Six door leaves fence in the turning lower half of a knitting machine. This part frames the free edge of a right-hand leaf, and its top.

Datum: the machine's axis at the floor; x right, y to the rear, z up.

- Lower down, the edge stands upright at x 15, y −1,428. A sill at z 100 and rails at z 360 and 888 end there in saddles for a 25 mm round.
- The next leaf ends at x −2.5.
- From z 1,008 the edge slopes in to x 48, y −765, z 1,110.
- From there the top follows a radius of 760 mm at z 1,110, towards a leg 60° round from the front. The leg's side is up to 95 mm from its middle. A sloping bar meets the top 120 mm from that middle, with a saddle for 25 mm.
- A panel leans against the top at 29°.
- The machine's bed begins at z 1,165.
- Opened by hand, with about 20 N.
- 360 a year.

Upright, sloping bar and top rail follow one another without a branch, so I make them from a single tube of about 2.2 m. Separate tubes would add two mitred and welded corners to each leaf.

The tube is mild steel, 25 by 2 mm, to suit the saddles. It welds readily to the rails, and 20 N by hand asks little of it. It is bent at the knee to a radius of 50 mm and at the top corner to 75 mm; the top rail is then rolled to 760 mm.

At x 15 the tube's surface is 5 mm from the next leaf. The lower end is at z 85. The sill's underside is at 87.5, so its saddle is backed over its full height.

The top rail runs on past the sloping bar and ends at least 9 mm short of the leg. Its upper side is at z 1,122.5, well under the bed.

Powder coating follows once the leaf is welded.

The part in OpenSCAD (millimetres):

```openscad
// Right meeting stile.

$fn = 96;

LEGS = [60, -60, 180];  // the rear leg carries the drive
DOOR_R = 1425;
DOOR_TUBE = 25;
DOOR_BEND = 50;
TOP_RAIL_BEND = 75;
DOOR_LEAD = 100;
DOOR_T = 2;
STILE_R = norm([DOOR_R, DOOR_LEAD]);
// stiles from the middle of the opening, and from the middle of the leg
MEET_X = 15;
TOP_MEET_X = 48;
STILE_OFF = 120;
MEET_Y = -sqrt(pow(STILE_R, 2) - pow(MEET_X, 2));
SILL_Z = 100;
KNEE_Z = 1008;
TOP_RAIL_Z = 1110;
TOP_RAIL_R = 760;
TOP_CORNER_R = norm([TOP_RAIL_R, DOOR_LEAD]);
BEND_STEPS = 48;
RAIL_STEPS = 96;

function unit(v) = v / norm(v);

function door_point(bearing, r, z) = [r * sin(bearing), -r * cos(bearing), z];

// A path is a list of [point, direction].
// Rounds the corner b between a and c.
function bend(a, b, c, r) =
    let (
        u = unit(b - a),
        v = unit(c - b),
        turn = acos(u * v),
        inward = unit(v - u * (u * v)),
        start = b - u * r * tan(turn / 2)
    )
    [for (i = [0 : BEND_STEPS])
        let (t = turn * i / BEND_STEPS)
        [start + r * (sin(t) * u + (1 - cos(t)) * inward),
         cos(t) * u + sin(t) * inward]];

// Rises to the knee, slopes in to the bed and runs on as the top rail.
function meeting_stile_path() =
    let (
        corner = asin(TOP_MEET_X / TOP_CORNER_R),
        start = corner + atan(DOOR_LEAD / TOP_RAIL_R),
        end = LEGS[0] - asin((STILE_OFF - 14) / TOP_RAIL_R),
        foot = [MEET_X, MEET_Y, SILL_Z - 15],
        knee = [MEET_X, MEET_Y, KNEE_Z],
        top = door_point(corner, TOP_CORNER_R, TOP_RAIL_Z),
        rail = door_point(start, TOP_RAIL_R, TOP_RAIL_Z)
    )
    concat(
        [[foot, [0, 0, 1]]],
        bend(foot, knee, top, DOOR_BEND),
        bend(knee, top, rail, TOP_RAIL_BEND),
        [for (i = [0 : RAIL_STEPS])
            let (a = start + (end - start) * i / RAIL_STEPS)
            [door_point(a, TOP_RAIL_R, TOP_RAIL_Z), [cos(a), sin(a), 0]]]
    );

// Sideways direction at station i, carried along the path without twist.
function side(path, i) =
    i == 0 ? [1, 0, 0] :
    let (
        x = side(path, i - 1),
        t0 = path[i - 1][1],
        t1 = path[i][1]
    )
    x - (t0 + t1) * (x * t1) / (1 + t0 * t1);

function quad(a, b, c, d) = [[a, b, c], [a, c, d]];

// Vertex j of the outer (k = 0) or inner (k = 1) ring at station i.
function vertex(i, k, j) = (2 * i + k) * $fn + j % $fn;

// The path starts along +z.
module tube_along(path, d, wall) {
    last = len(path) - 1;
    points = [
        for (i = [0 : last])
            let (x = side(path, i), y = cross(path[i][1], x))
            for (r = [d / 2, d / 2 - wall], j = [0 : $fn - 1])
                let (a = 360 * j / $fn)
                path[i][0] + r * (cos(a) * x + sin(a) * y)
    ];
    outside = [
        for (i = [0 : last - 1], j = [0 : $fn - 1])
            each quad(vertex(i, 0, j), vertex(i + 1, 0, j),
                      vertex(i + 1, 0, j + 1), vertex(i, 0, j + 1))
    ];
    bore = [
        for (i = [0 : last - 1], j = [0 : $fn - 1])
            each quad(vertex(i, 1, j), vertex(i, 1, j + 1),
                      vertex(i + 1, 1, j + 1), vertex(i + 1, 1, j))
    ];
    ends = [
        for (j = [0 : $fn - 1])
            each concat(
                quad(vertex(0, 0, j), vertex(0, 0, j + 1),
                     vertex(0, 1, j + 1), vertex(0, 1, j)),
                quad(vertex(last, 0, j + 1), vertex(last, 0, j),
                     vertex(last, 1, j), vertex(last, 1, j + 1))
            )
    ];
    polyhedron(points, concat(outside, bore, ends), convexity = 6);
}

tube_along(meeting_stile_path(), DOOR_TUBE, DOOR_T);
```
